- Purpose: a soft layer between a hard moulded block and the ends of two transformer coils, one inside the other. It evens out the pressure and keeps hum out of the frame.
- Datum: the coils' common arc centre; radii from there.
- Block face: flat, from radius 85 to 186, 48 wide, corners rounded to 3.
- A tooth rises from that face between the coils: radius 121 to 144, 30 wide, corners rounded to 3.
- Coil ends: inner coil to radius 120, with two open air ducts in it, each 6 wide; outer coil from 145 to 190. Both are flat and level.
- Load: 3.4 kN, lasting for decades.
- Heat: class F coils, up to about 140 °C.
- Quantity: 7,200 a year.

Lasting pressure at 140 °C rules out common rubbers, so the pad is silicone. 7,200 identical flat pieces a year pay for a die that cuts outline and opening from sheet in one stroke.

I use one pad for both coils instead of two small ones. It follows the block's whole face, 101 x 48 with 3 mm corners, and has an opening the shape of the tooth. The tooth then holds it in place without glue, and it can't creep out under load.

Each coil gets its full share of the face: about 35 x 48 under the inner one and 41 x 48 under the outer. Less the inner coil's two ducts, that is some 3,070 mm², so the pressure is 3,400 / 3,070 = 1.1 MPa. The sheet is 3 mm thick, enough to take up small differences in height between the two coils. The pad is the same both ways up, so it serves above and below the coils.

The part in CadQuery (millimetres):

```python
"""Block pad. x points outward along a radius; the coils' arc centre lies at x = -BLOCK_R, 131.5 from the origin."""

import math
import cadquery as cq

ARC_X = 87
LV_R0, LV_PACKET, DUCT, WRAP_T = 83, 8, 6, 1  # three packets of six turns
LV_R1 = LV_R0 + 3 * LV_PACKET + 2 * DUCT
HV_R0 = 145
BLOCK_X = 180
BLOCK_DY = BLOCK_X - ARC_X
BLOCK_R = math.hypot(BLOCK_DY, BLOCK_DY)
BLOCK_R0 = 85
BLOCK_R1 = 186
BLOCK_W = 48
BLOCK_CORNER = 3
PAD_T = 3
TOOTH_W = 30
TOOTH_PLAY = 1
BLOCK_IN, BLOCK_OUT = BLOCK_R0 - BLOCK_R, BLOCK_R1 - BLOCK_R
TOOTH_R0, TOOTH_R1 = LV_R1 + WRAP_T + TOOTH_PLAY, HV_R0 - TOOTH_PLAY


def arc_strip(inner, outer, width):
    y = width / 2
    x_in = math.sqrt(inner**2 - y**2) - BLOCK_R
    x_out = math.sqrt(outer**2 - y**2) - BLOCK_R
    return (
        cq.Workplane("XY")
        .moveTo(x_in, -y)
        .lineTo(x_out, -y)
        .threePointArc((outer - BLOCK_R, 0), (x_out, y))
        .lineTo(x_in, y)
        .threePointArc((inner - BLOCK_R, 0), (x_in, -y))
        .close()
    )


tooth_root = (
    arc_strip(TOOTH_R0, TOOTH_R1, TOOTH_W)
    .extrude(PAD_T)
    .edges("|Z")
    .fillet(BLOCK_CORNER)
)

result = (
    cq.Workplane("XY")
    .center((BLOCK_IN + BLOCK_OUT) / 2, 0)
    .rect(BLOCK_OUT - BLOCK_IN, BLOCK_W)
    .extrude(PAD_T)
    .edges("|Z")
    .fillet(BLOCK_CORNER)
    .cut(tooth_root)
)
```
